In a joint drive, eight M5 cap screws on a 24 mm circle clamp the steel cup of a strain wave gear to its output shaft. The cup's clamping boss is 32 mm across and has 5.5 mm holes. The screws' heads are 8.5 mm across. They need a hard, even seat, so that friction in the joint carries up to 85 N m. During assembly a ball bearing of 12 mm outside diameter must pass through the middle. The inside is greased and closed. Annual need: 240.

Ordinary separate washers don't fit. Neighbouring screws are 24 × sin 22.5° = 9.2 mm apart, and a standard M5 washer is 10 mm across. The small ones to ISO 7092 are 9 mm across and would just fit, 0.2 mm apart, but they are eight loose pieces to place inside the cup, and each can turn with its screw. One ring under all eight heads is a single piece, and can't turn with a screw.

At a friction of 0.15, 85 N m on a 12 mm radius needs 47 kN, or 5.9 kN a screw. Each head spreads that at about 170 MPa on a 5.3 mm hole, tighter than the cup's.

I laser-cut the ring from 1 mm stainless 304, 32 mm outside like the boss. The bore is 13 mm, so the bearing passes with 0.5 all round and 2.85 mm of metal remains inside the holes. Tumbling takes off the burrs, which would otherwise end up in the gear.

CAD program (CadQuery, mm):

```python
"""Cup washer."""

import cadquery as cq

BEARINGS = {"output": (40, 52, 10), "pilot": (8, 12, 3.5), "input": (10, 15, 4)}  # bore, outside, wide
CUP_BOSS = 32
CUP_BOSS_T = 4.3
CUP_PCD = 24
CUP_N = 8
CUP_X = 4


def make_cup_washer():
    return (
        cq.Workplane("XY", origin=(0, 0, CUP_X + CUP_BOSS_T))
        .circle(CUP_BOSS / 2)
        .circle(BEARINGS["pilot"][1] / 2 + 0.5)  # the pilot bearing passes through
        .polarArray(CUP_PCD / 2, 22.5, 360, CUP_N)
        .circle(2.65)
        .extrude(1)
    )


result = make_cup_washer()
```
